Behind the tilting hand of a robot, the tool motor's two plugs look out of an opening that has to be closed to IP54. The opening, 78 mm along the tilt axis and 82 across it, lies in a flat seat of about 94 by 100; M4 threads stand round it at ±38 and ±39. A foam gasket, 1.5 mm free, seals at 1 mm. The plugs and their bent outlets rise 14 mm above the seat, and their leads turn back beside them. The tilt axis runs 48 mm below the seat, and as the hand swings ±115° the fork's crotch passes 97 mm from that axis. One per robot, 1,200 robots a year.

Two things bound the height: the plugs inside, and the fork that the cap swings past. At 24 mm high with a 3 mm wall, the ceiling lies 22 mm above the seat, which gives the leads 8 mm over the plugs. Outside, the top edge is rounded by 8 mm, so the farthest point swings at about 84 mm and misses the crotch by 13.

The outline of 92 by 94 mm stays within the seat. The screws stand in notches at the corners, open to the top and outward, and clamp 4 mm feet. Each foot has a 5.9 mm hole for a 6 mm steel bush, which carries the screw's force to the casting and fixes the gasket's squeeze; bare ABS would creep.

It is moulded in coloured ABS, which needs no paint. The sides lean 1.5° and all undercuts are avoided, so a plain two-part mould does.

The model, in build123d:

```python
"""Motor cap, open side down. z = 0 is the underside of its feet, 1 mm above the seat; x runs along the tilt axis."""

import math
from functools import cache
from build123d import *

CENTRE = ((0, 0),)
BARREL_R = 106
DOME_TIP, DOME_TIP_R, DOME_HIGH = (-68, 125), 42, 70
BACK_COVER = (150, 164, 42)
BELT_SPAN = 150
CHEEK_R = 68
HEEL_R = 60
COVER_WALL, COVER_FOOT, NOTCH_R = 3, 4, 4.4
COVER_LIMITER = 6
LIMITER_GRIP = 0.1
BELT_COVER_HIGH, CABLE_COVER_HIGH = 41, 12
MOTOR_CAP = (92, 94, 24)


def polar(radius, degrees, about=(0, 0)):
    return about[0] + radius * math.cos(math.radians(degrees)), about[1] + radius * math.sin(math.radians(degrees))


def corners(wide, high, about=(0, 0)):
    return [(about[0] + a * wide / 2, about[1] + b * high / 2) for a in (-1, 1) for b in (-1, 1)]


DOME_SPOTS = [polar(96, 202), polar(96, 270), polar(96, 350), (10, 110), (-99, 80)]
BACK_SPOTS = [(a, b) for a in (-68, 68) for b in (-48, 0, 48)]
CHEEK_SPOTS = [(6 - CHEEK_R, 0), (-12, 61), (-12, -61), (BELT_SPAN, HEEL_R - 6), (BELT_SPAN, 6 - HEEL_R), (BELT_SPAN + HEEL_R - 6, 0)]
CAP_SPOTS = corners(76, 78)


def rounded(plane, wide, high, radius=0, spots=CENTRE):
    with BuildSketch(plane) as sketch:
        with Locations(*spots):
            RectangleRounded(wide, high, radius) if radius else Rectangle(wide, high)
    return sketch.sketch


def pear(plane, radius, tip, tip_radius):
    """Two circles and their common tangents; the first lies about the plane's origin."""
    along = math.degrees(math.atan2(tip[1], tip[0]))
    spread = math.degrees(math.acos((radius - tip_radius) / math.hypot(*tip)))
    with BuildSketch(plane) as sketch:
        with BuildLine():
            large = ThreePointArc(*[polar(radius, along + a) for a in (spread, 180, -spread)])
            small = ThreePointArc(*[polar(tip_radius, along + a, tip) for a in (-spread, 0, spread)])
            Line(large @ 1, small @ 0)
            Line(small @ 1, large @ 0)
        make_face()
    return sketch.sketch


def cheek(plane, inset=0):
    return pear(plane, CHEEK_R - inset, (BELT_SPAN, 0), HEEL_R - inset)


COVERS = {
    "dome": (lambda i: pear(Plane.XY, BARREL_R - 2.5 - i, DOME_TIP, DOME_TIP_R - 0.5 - i), DOME_HIGH, 9, 34, DOME_SPOTS),
    "back": (lambda i: rounded(Plane.XY, BACK_COVER[0] - 2 * i, BACK_COVER[1] - 2 * i, 33 - i), BACK_COVER[2], 12, 26, BACK_SPOTS),
    "belt": (lambda i: cheek(Plane.XY, 0.5 + i), BELT_COVER_HIGH, 3, 10, CHEEK_SPOTS),
    "cable": (lambda i: cheek(Plane.XY, 0.5 + i), CABLE_COVER_HIGH, 3, 7, CHEEK_SPOTS),
    "cap": (lambda i: rounded(Plane.XY, MOTOR_CAP[0] - 2 * i, MOTOR_CAP[1] - 2 * i, 12 - i), MOTOR_CAP[2], 1.5, 8, CAP_SPOTS),
}


def notches(name, wide, z=0):
    """A slot from each screw of a cover out through its rim."""
    shape, *_, spots = COVERS[name]
    rim = shape(0).faces()[0].outer_wire()
    with BuildSketch(*[Plane((*spot, z), rim.closest_points(Vertex(*spot, 0))[0] - Vector(*spot), (0, 0, 1)) for spot in spots]) as slots:
        SlotCenterPoint((10, 0), (0, 0), wide)
    return slots.sketch


@cache
def cover_body(name, wall=0):
    """A cover's outside, or with a wall the room in it; each screw stands in a notch that is open to the side."""
    shape, high, lean, edge, _ = COVERS[name]
    with BuildPart() as body:
        extrude(shape(wall), high - wall, taper=lean)
        fillet(body.edges().group_by(Axis.Z)[-1], edge - wall)
        extrude(notches(name, 2 * NOTCH_R + 1.5 * wall, 0 if wall else COVER_FOOT), high, taper=-2, mode=Mode.SUBTRACT)
    return body.part


def cover_holes(name):
    return [Pos(*spot) * Solid.make_cylinder((COVER_LIMITER - LIMITER_GRIP) / 2, COVER_FOOT) for spot in COVERS[name][4]]


name = "cap"

with BuildPart() as shell:
    add(cover_body(name))
    add(cover_body(name, COVER_WALL), mode=Mode.SUBTRACT)
    add(cover_holes(name), mode=Mode.SUBTRACT)

result = shell.part
```
